- Job: carries the fixed end of a valve's metal bellows and closes the vacuum body round it.
- Datum: the land of the body flange that it rests on, z = 0, up positive.
- Flange: recess Ø60, 2 mm deep; land from Ø54.4 outward; bore Ø47.8. An O-ring (48 × 2.5) lies in a step 1.9 mm below the land and needs an inner wall.
- Bellows: 316L, 0.15 mm wall, Ø40 outside, Ø30 inside. Its end crest lies at z = −12 and is laser welded, vacuum tight.
- Air cylinder's base: sits at z = 2 on the whole top and has a Ø27.9 boss, 5 mm long, to be centred.
- A Ø26 spring passes through.
- Load: air above the base presses it down with up to 2,262 N.
- Vacuum outside, air inside; 150 °C bake. 2,500 a year.

The bellows is 316L, so I turn this from 316L too and the weld joins like with like. A 0.15 mm wall would burn away before a thick edge melted. The end crest therefore lies on a thin lip, Ø40 and 0.5 mm thick. Behind the lip the body narrows to Ø34 for 7.5 mm, which leaves room for the beam. A Ø29.9 cuff, 2 mm long, centres the bellows.

A Ø47.6 spigot, 4 mm long, backs the O-ring from inside. The 2 mm rim above it presses on the ring until it meets the land. The rim also centres the bonnet: at Ø59.9 it has 0.1 mm of play in the flange's recess, where the spigot has 0.2 mm in the bore.

That rim carries the load across the O-ring's step. Taken at the spigot's edge, 2,262 N over its circumference is 15.1 N/mm. With a lever of 3.4 mm and a 2 mm section that bends it with about 77 MPa, which 316L bears.

The Ø28 bore takes the boss and lets the spring through.

CAD program (CadQuery, mm):

```python
"""Bonnet. Centres and carries the fixed end of the bellows; its bore pilots the cylinder base.

Here z = 0 is the bellows' end crest, 12 mm below the land of the body flange; up is positive.
"""

import cadquery as cq

EDGE, BREAK = 0.5, 0.3  # chamfers
PLAY = 0.1
RECESS_D = 60
RECESS = 2
BELLOWS_D, BELLOWS_BORE, LIP, LIP_NECK_D, CUFF = 40, 30, 0.5, 34, 2
BONNET_H, BONNET_BORE, SPIGOT_D, SPIGOT_L = 14, 28, 47.6, 4


def half_section(*corners):
    """Sketch to revolve about Z, from (diameter, height) corners."""
    return cq.Workplane("XZ").polyline([(d / 2, z) for d, z in corners]).close()


def rims(piece, *corners):
    """The round edges at these (diameter, height) corners."""
    return piece.edges("%CIRCLE").filter(
        lambda e: any(abs(e.radius() - d / 2) + abs(e.Center().z - z) < 0.001 for d, z in corners)
    )


plate, cuff, outside = BONNET_H - RECESS, BELLOWS_BORE - PLAY, RECESS_D - PLAY
bonnet = half_section(
    (BONNET_BORE, -CUFF), (cuff, -CUFF), (cuff, 0), (BELLOWS_D, 0), (BELLOWS_D, LIP), (LIP_NECK_D, LIP),
    (LIP_NECK_D, plate - SPIGOT_L), (SPIGOT_D, plate - SPIGOT_L), (SPIGOT_D, plate),
    (outside, plate), (outside, BONNET_H), (BONNET_BORE, BONNET_H),
).revolve(360, (0, 0, 0), (0, 1, 0))
bonnet = rims(bonnet, (SPIGOT_D, plate - SPIGOT_L), (BONNET_BORE, BONNET_H)).chamfer(EDGE)
bonnet = rims(bonnet, (cuff, -CUFF), (outside, plate), (outside, BONNET_H)).chamfer(BREAK)

result = bonnet
```
